- Closes each end of a robot's beam: carries the front strips, a bumper and, at one end, a home sensor. Both ends take the same part.
- Datum: the rail seat, midway between the rails; y across, z out from the seat.
- Held from behind by M4 screws at y ±35.
- Strips lie at z 40, with M3 screws at y ±12.5 and ±50.5.
- Bumper: M3 at y −35, z 33. Sensor: M3 at y 6, z 17 and 36. Both on the inward face.
- Room along the beam: 14.5 mm, between the idler's flange and the column.
- Rail shoulders 3 high stand at y ±42.5. Screw bosses reach in to y ±53 from z 13 to 25.
- A head of 6.9 kg may hit the bumper at 0.5 m/s, 0.9 J.
- 1,000 a year.

Threads are needed on three sides of a thin block, so it is milled from 10 mm 6061 plate and black anodised. That thickness leaves 2.5 mm to the idler and 2 mm to the column. If a hard hit tips the block, the column catches it.

The foot is 84 wide and drops between the rail shoulders with 0.5 mm a side. The outer strips need screws at ±50.5, beyond the foot, so the top spreads into two ears, 110 over all. They start at z 27, 2 mm above the beam's bosses, and are 13 mm deep, room for 8 mm of M3 thread.

The M4 threads in the foot are 12 mm deep. The bumper and sensor threads go right through, and all are cut in every block, so the fitters need not tell left from right.

The part in FreeCAD (millimetres):

```python
"""Beam end block. z = 0 lies 10 mm behind the rail seat, so each z here is the brief's plus 10."""

import FreeCAD as App
import Part
from FreeCAD import Vector

PITCH = {3: 0.5, 4: 0.7, 5: 0.8, 6: 1.0, 8: 1.25}  # ISO metric coarse
CORNER_R = 5.5  # milled inside corners
SLOT_W = 15
WIDE_STRIP = 55
BEAM_FRONT = 50
WIDE_SCREW_Y = 12.5
NARROW_SCREW_Y = 50.5
SENSOR_HOLES = 19
FLAG_T = 1
FLAG_HOLE = 7
FLAG_BLADE = FLAG_HOLE - FLAG_T / 2
END_T = 10
GUIDE_15_TOP = 28
SEAT_Z = 10  # the beam's rail seat
X_RAIL_Y = (WIDE_STRIP + SLOT_W) / 2
X_CARRIAGE_Z, CARRIAGE_T = SEAT_Z + GUIDE_15_TOP, 10
X_SENSOR_Y, X_SENSOR_Z = -6, X_CARRIAGE_Z + CARRIAGE_T / 2 - FLAG_BLADE  # beside the crest of the idler's flange
RIGHT = Vector(1, 0, 0)
UP = Vector(0, 0, 1)
DOWN = Vector(0, 0, -1)


def both(half, middle=0):
    return middle - half, middle + half


def drill(body, points, way, d, depth):
    """Holes sunk from each point into the face that looks along way."""
    return body.cut([Part.makeCylinder(d / 2, depth, p, way * -1) for p in points])


def tap(body, points, way, m, depth, blind=False):
    """Threads at their major diameter; a blind one is drilled three pitches deeper."""
    body = drill(body, points, way, m, depth)
    if blind:
        body = drill(body, points, way, round(m - PITCH[m], 1), depth + 3 * PITCH[m])
    return body


def round_corners(body, y, z, radius):
    """Fillet the edges along x at (y, z) and (-y, z)."""
    corners = [Vector(0, side, z) for side in both(y)]
    edges = [e for e in body.Edges if any(e.CenterOfMass.distanceToPoint(c) < 1e-4 for c in corners)]
    return body.makeFillet(radius, edges)


foot, ear = X_RAIL_Y + 7, NARROW_SCREW_Y + 4.5
half = [(foot, SEAT_Z), (foot, BEAM_FRONT - 13), (ear, BEAM_FRONT - 13), (ear, BEAM_FRONT)]
outline = half + [(-y, z) for y, z in reversed(half)]
points = [Vector(-END_T / 2, y, z) for y, z in outline]
end = Part.Face(Part.makePolygon(points + points[:1])).extrude(Vector(END_T, 0, 0))
end = round_corners(end, ear, BEAM_FRONT - 13, 2)
end = round_corners(end, foot, BEAM_FRONT - 13, CORNER_R)

end = tap(end, [Vector(0, y, SEAT_Z) for y in both(X_RAIL_Y)], DOWN, 4, 12, blind=True)
end = tap(end, [Vector(0, y, BEAM_FRONT) for y in both(WIDE_SCREW_Y) + both(NARROW_SCREW_Y)], UP, 3, 8, blind=True)
sensor = [Vector(END_T / 2, -X_SENSOR_Y, z) for z in both(SENSOR_HOLES / 2, X_SENSOR_Z)]
end = tap(end, sensor + [Vector(END_T / 2, -X_RAIL_Y, X_CARRIAGE_Z + CARRIAGE_T / 2)], RIGHT, 3, END_T)

result = end
Part.show(result)
```
